Each end of a mower's bent front hood needs a closing wall, which also holds the hood to the frame. 600 a year, outdoors. Positions in mm: x forward and y outward from the machine's middle, z from the ground.

- The hood's inside runs level at z = 489 from x = 306 to 424, slopes to z = 461 at x = 501, then drops along x = 501. The hood ends at y = 274.
- The frame side's inner face is at y = 275 and its top edge at z = 338. A cross plate fills x 495 to 501 up to that height.
- An M6 screw comes inward through the frame side at x = 317, z = 327. There is no access behind for a spanner.
- A 5 mm lead enters at x = 342, z = 362, through a stock grommet for a 22 mm hole.
- Linkage pins sweep the space inward of y = 269.2, but stay 30 mm or more from that screw. A crank plate, its outer face at y = 265, passes within 5 mm of the screw's axis. The linkage can shift 0.6 mm outward from these places.
- Load: a hand leaning on the hood.

The wall must fit inside the hood's profile, reach down inside the frame and leave the pins free. A flat 3 mm plate of S235 with its outer face at y = 274 ends at y = 271, 1.8 mm clear of the pins, or 1.2 mm with the linkage shifted outward. Laser cutting gives the whole outline and both holes in one operation, and the plate is welded into the hood.

The upper outline follows the hood's inside, with corners rounded 2 mm to suit its bends. Above the frame the plate steps out at z = 339, 1 mm over the frame's edge. Below that, a strip reaches 8 mm down inside the frame side and covers the joint.

At x = 317 a tab goes down to z = 312. Its 8 mm hole centres the collar of an M6 weld nut, so the screw needs no spanner behind it. The nut is 5 mm high and ends at y = 266, 1 mm clear of the crank plate, or 0.4 mm with the linkage shifted outward. The tab's two lower corners are chamfered 4 mm to lead it in. The 22 mm hole takes the grommet.

The part in build123d (millimetres):

```python
"""Front hood side. x and z are the machine's; y = 0 is the middle of the plate's thickness, 272.5 mm from the machine's middle."""

import math
from build123d import *

FRAME_TOP = 338
FRAME_X = 501
WALL_T, END_T, BAY_X = 5, 6, 304
WELD_HOLE = 8
HOOD_T = 2
HOOD_TOP = 491
HOOD_RIDGE = 424
HOOD_EAVE = 462
HOOD_SIDE_T = 3
HOOD_SCREW_Z = 327
FRONT_TAB_SCREWS = [(317, HOOD_SCREW_Z)]
LEAD_X, LEAD_Z, LEAD_HOLE = 342, 362, 22
screws = FRONT_TAB_SCREWS
lead = True

pitch = math.atan2(HOOD_TOP - HOOD_EAVE, FRAME_X + HOOD_T - HOOD_RIDGE)
ridge = (HOOD_RIDGE - HOOD_T * math.tan(pitch / 2), HOOD_TOP - HOOD_T)
eave = (FRAME_X, ridge[1] - (FRAME_X - ridge[0]) * math.tan(pitch))
near, tab, low, far, step = BAY_X + WALL_T + 1, screws[-1][0] + 12, screws[-1][1] - 15, FRAME_X - END_T - 1, FRAME_TOP + 1
with BuildPart() as side:
    with BuildSketch(Plane.XZ) as outline:
        Polygon((near, low), (tab, low), (tab, FRAME_TOP - 8), (far, FRAME_TOP - 8), (far, step), (FRAME_X, step), eave, ridge, (BAY_X + HOOD_T, ridge[1]), (BAY_X + HOOD_T, step), (near, step), align=None)
        fillet(outline.vertices().filter_by(lambda v: v.Y > step + 1), HOOD_T)
        chamfer(outline.vertices().group_by(Axis.Y)[0], 4)  # leads it in
        with Locations(*screws):
            Circle(WELD_HOLE / 2, mode=Mode.SUBTRACT)
        if lead:
            with Locations((LEAD_X, LEAD_Z)):
                Circle(LEAD_HOLE / 2, mode=Mode.SUBTRACT)
    extrude(amount=HOOD_SIDE_T / 2, both=True)

result = side.part
```
